- One of two upright lengthwise members that join the deck of a 450 kg tracked robot to its cross tubes. 20 a year.
- Datum: x forward from midway between the track axles, z up from the floor.
- The deck lies on it at z = 252.5, from x = −450 to 430.
- Two 80 × 60 mm tubes pass through it, centred at x = −170 and 200, z = 145.
- Outboard of it, each tube ends in a flange with four screws, ±56 mm in x and ±18 mm in z from the tube's centre. They are tightened from the inboard side with a straight 12 mm driver.
- A 33.7 mm bumper tube crosses at x = 470, z = 140.
- A track motor passes beneath its rear: 86 mm diameter about x = −378, z = 121.
- Keep 80 mm off the floor and stay behind x = 510.
- Bending in its own plane: up to 1.5 kN m between the tubes. Wet, abrasive floors.

The plate has to tie deck, tubes and bumper together and still let a motor through under its tail. One flat profile does all of it, so I cut it by laser from 9.5 mm S355, which welds readily, and paint it with the frame.

The top edge is straight for the deck. The bottom runs about 100 mm above the floor, then climbs to 190 mm and more behind x = −310, which clears the motor's top at 164 mm. The tube openings are 81.5 × 61.5 mm with 6 mm corners, and the bumper's hole is 35 mm. Structural tube may be 0.8 mm over size on 80 mm and 0.5 mm on the bumper, with corners sharper than 8 mm, so with only 0.1 mm of play and 8 mm corners some tubes wouldn't go in. A jig locates the tubes for welding.

Eight 13 mm holes around them let the driver reach the flange screws. Without them the plate would stand in the driver's way.

A 200 × 80 mm window with 30 mm corners takes out about 1.1 kg. About 30,000 mm³ remains there, so 1.5 kN m gives 50 MPa from bending alone. The weakest section is at the front tube, where the opening leaves 10 mm of steel beneath it and about 13,400 mm³ in all: 112 MPa if the welded tube carries nothing, against a yield of 355 MPa. The nose is rounded at 28 mm and leaves 10.5 mm of steel in front of the bumper.

The part in build123d (millimetres):

```python
"""Keel plate."""

import math
from build123d import *

Y = Vector(0, 1, 0)
Z = Vector(0, 0, 1)
T10 = 9.53
DRIVER_WAY = 13  # access hole for a straight driver
AXLE_Z = 121
CROSS_XS, CROSS_Z, CROSS_W, CROSS_H = (-170, 200), 24, 80, 60  # cross tubes
BUMPER_X = 470
BUMPER_Z = 140
BUMPER_D = 33.7
DECK_Z = 262


def at(point, way=Z, x_dir=None):
    """A place on a face; way points out of it."""
    return Plane(point, x_dir=x_dir, z_dir=way).location


def four(a, b, centre=(0, 0)):
    return [(centre[0] + i * a / 2, centre[1] + j * b / 2) for i, j in ((-1, -1), (1, -1), (1, 1), (-1, 1))]


def closed_face(ends):
    """A face from its corners, each as (start, middle of its arc or None, end), joined by straight lines."""
    edges = []
    for (a, middle, b), (following, _, _) in zip(ends, ends[1:] + ends[:1]):
        if (a - b).length > 1e-6:
            edges.append(Edge.make_three_point_arc(a, middle, b) if middle else Edge.make_line(a, b))
        if (b - following).length > 1e-6:
            edges.append(Edge.make_line(b, following))
    return Face(Wire(edges))


def outline(*corners, r=0, bevel=False):
    """A polygon through (x, y) or (x, y, radius); with bevel the third number is a chamfer."""
    points, ends = [Vector(c[0], c[1]) for c in corners], []
    for k, corner in enumerate(corners):
        p, size = points[k], corner[2] if len(corner) > 2 else r
        u, v = (points[k - 1] - p).normalized(), (points[(k + 1) % len(points)] - p).normalized()
        half = math.radians(u.get_angle(v)) / 2
        back = size if bevel else size / math.tan(half)
        middle = None if bevel or not size else p + (u + v).normalized() * (size / math.sin(half) - size)
        ends.append((p + u * back, middle, p + v * back))
    return closed_face(ends)


def disc(d, centre=(0, 0)):
    return Face(Wire.make_circle(d / 2, Plane((*centre, 0))))


def oblong(a, b, centre=(0, 0), r=0):
    return outline(*four(a, b, centre), r=r)


def along_y(face, y0, y1, mode=Mode.ADD):
    extrude(Plane.XZ.offset(-y0) * face, amount=y1 - y0, dir=Y, mode=mode)


def bore(places, d, depth, lead=0):
    with Locations(*places):
        Cylinder(d / 2, depth, align=(Align.CENTER, Align.CENTER, Align.MAX), mode=Mode.SUBTRACT)
        if lead:
            Cone(d / 2, d / 2 + lead, lead, align=(Align.CENTER, Align.CENTER, Align.MAX), mode=Mode.SUBTRACT)


FLANGE_HOLES = four(112, 36, (0, CROSS_Z))

top = DECK_Z - T10
with BuildPart() as keel:
    along_y(outline((-440, top), (-440, 215, 10), (-310, 190, 20), (-250, 98, 20), (BUMPER_X + 28, 108, 28), (BUMPER_X + 28, 170, 28), (415, top)), -T10 / 2, T10 / 2)
    for x in CROSS_XS:
        along_y(oblong(CROSS_W + 1.5, CROSS_H + 1.5, (x, AXLE_Z + CROSS_Z), 6), -T10 / 2, T10 / 2, Mode.SUBTRACT)  # room for tube that is over size or sharp-cornered
        bore([at((x + dx, T10 / 2, AXLE_Z + z), Y) for dx, z in FLANGE_HOLES], DRIVER_WAY, T10)  # for the flange screws' driver
    along_y(oblong(200, 80, (15, 175), 30), -T10 / 2, T10 / 2, Mode.SUBTRACT)
    along_y(disc(BUMPER_D + 1.3, (BUMPER_X, BUMPER_Z)), -T10 / 2, T10 / 2, Mode.SUBTRACT)

result = keel.part
```
